We need 750 feet a year for the short posts that hold a conductor line beside a floor track. Each post is a flat steel bar, 60 mm along the line by 25 mm across it, and its top ends 372 mm above a concrete floor that takes M12 anchors; conveyor ends begin 85 mm from the post's middle on the outer side. The line weighs about 6 kg per post and hangs 70 mm to the inner side, but the load that counts is a boot or a truck pushing the top sideways, across the line, with 200 N, in stores at -30 to +40 °C.

The line's own weight makes only 4 N m; the sideways push makes 200 N × 372 mm = 74 N m, and that sizes the foot.

It is a laser-cut S235 plate of 165 × 62 × 6 mm, with the post welded to its middle. Two 13.5 mm holes lie 62 mm to either side along the line. That leaves about 22 mm between the nut's corners and the post, enough for a socket, and keeps the foot narrow toward the conveyors.

Tipping over its long edge, 31 mm from the anchors, the foot pulls them with 74 / 0.031 = 2.4 kN, or 1.2 kN each. Each pull acts 32 mm from the post's edge, so the plate sees 38 N m there and 103 MPa. In 4 mm plate it would be 232 MPa, right at yield.

The model, in build123d:

```python
"""Conductor post base."""

from build123d import *

CLEAR = {5: 5.5, 6: 6.6, 8: 9, 10: 11, 12: 13.5, 14: 15.5, 20: 22}  # ISO 273, medium
BAR_BASE, BAR_ANCHOR = (165, 62, 6), 62
CUT = Mode.SUBTRACT
X, Y, Z = Vector(1, 0, 0), Vector(0, 1, 0), Vector(0, 0, 1)
BOTH = (-1, 1)


def at(x, y, z, up=Z, right=None):
    """A place whose own z points along up and whose own x along right."""
    return Plane((x, y, z), x_dir=right or (Y if abs(up.X) > 0.5 else X), z_dir=up).location


def rods(axis, spots, d, a, b, mode=Mode.ADD):
    """Cylinders along "x", "y" or "z" from a to b; spots give the other two coordinates in the order x, y, z."""
    k = "xyz".index(axis)
    with Locations(*[at(*p[:k], (a + b) / 2, *p[k:], (X, Y, Z)[k]) for p in spots]):
        Cylinder(d / 2, abs(b - a), mode=mode)


def drill(axis, spots, d, a=-3000, b=3000):
    rods(axis, spots, d, a, b, CUT)


def outline(points, r=0):
    with BuildSketch() as sketch:
        with BuildLine():
            Polyline(*points, close=True)
        make_face()
        if r:
            fillet(sketch.vertices(), r)
    face = sketch.sketch.face()
    return face if face.normal_at().Z > 0 else -face


def oblong(x0, x1, y0, y1, r=0):
    return outline([(x0, y0), (x1, y0), (x1, y1), (x0, y1)], r)


def centred(w, h, r=0):
    return oblong(-w / 2, w / 2, -h / 2, h / 2, r)


def prism(face, axis, a, b, mode=Mode.ADD):
    """Extrudes a sketch along an axis from a to b; the sketch's own axes are the other two, in the order x, y, z."""
    plane, way = {"x": (Plane.YZ, X), "y": (Plane.XZ, Y), "z": (Plane.XY, Z)}[axis]
    extrude(Pos(way * min(a, b)) * (plane * face), amount=abs(b - a), dir=way, mode=mode)


def plate(face, t, *holes):
    """A flat plate on z = 0; each of holes is (diameter, spots)."""
    with BuildPart() as p:
        prism(face, "z", 0, t)
        for d, spots in holes:
            drill("z", spots, d)
    return p.part


result = plate(centred(*BAR_BASE[:2], 3), BAR_BASE[2], (CLEAR[12], [(s * BAR_ANCHOR, 0) for s in BOTH]))
```
